A battery pack of 1.1 kg, 140 mm wide, 72 high and 62 deep, rides on the flat back plate of a walking exoskeleton and stands on a ledge, under two posts on the plate that keep it from hopping up, so this part only has to keep it against the plate without rattling. Between pack and plate lies a 3 mm foam pad that has to stay squeezed, and the plate offers two M4 threads at the pack's mid-height, 84 mm to each side of its middle. Service staff take the pack out indoors with a hex key, and 60 machines are built a year.

A strip over the pack with a foot at each side does the job with two screws. It is 30 mm wide and 1.5 mm thick, laser-cut from 5052-H32, which takes a bend with an inner radius equal to its thickness.

Its underside stands 64.1 mm off the plate. Pack and pad together measure 65 mm, so tightening the feet squeezes the foam by 0.9 mm, and the foam takes up the pack's tolerance. The legs pass the pack with 0.3 mm on each side and keep it from shifting sideways.

Each foot is flat from 73.3 mm outward. The head of an M4 button screw, 7.6 mm across at 84 mm, therefore sits clear of the bend. The feet are bent first, then the legs. Tumbling takes the burr off the edges before anodising.

The model, in CadQuery:

```python
"""Battery strap. z = 0 is the underside of the strip over the pack, and z points away from the plate, which lies at z = -64.1."""

import cadquery as cq

CLEAR = {3: 3.4, 4: 4.5, 5: 5.5, 6: 6.6, 8: 8.4}
BATTERY = (140, 72, 62)
BATTERY_PAD_T = 3
BATTERY_STRAP_T = 1.5
BATTERY_SCREW = 84
BATTERY_TOP = BATTERY[2] + BATTERY_PAD_T - 0.9  # the strap squeezes the pad


def battery_strap(pack=BATTERY, top=BATTERY_TOP, screw=BATTERY_SCREW):
    t = BATTERY_STRAP_T
    radius = t  # inside the bends
    outer = radius + t
    wall = pack[0] / 2 + 0.3  # inner face of the upright
    end = screw + 7
    half = (
        cq.Workplane("XZ")
        .lineTo(wall - radius, 0)
        .tangentArcPoint((wall, -radius), relative=False)
        .lineTo(wall, outer - top)
        .tangentArcPoint((wall + outer, -top), relative=False)
        .lineTo(end, -top)
        .lineTo(end, t - top)
        .lineTo(wall + outer, t - top)
        .tangentArcPoint((wall + t, outer - top), relative=False)
        .lineTo(wall + t, -radius)
        .tangentArcPoint((wall - radius, t), relative=False)
        .lineTo(0, t)
        .close()
        .extrude(15, both=True)
        .edges("|Z and >X")
        .fillet(4)
    )
    hole = cq.Workplane("XY", origin=(screw, 0, -top)).circle(CLEAR[4] / 2).extrude(t)
    half = half.cut(hole)
    return half.union(half.mirror("YZ"))


result = battery_strap()
```
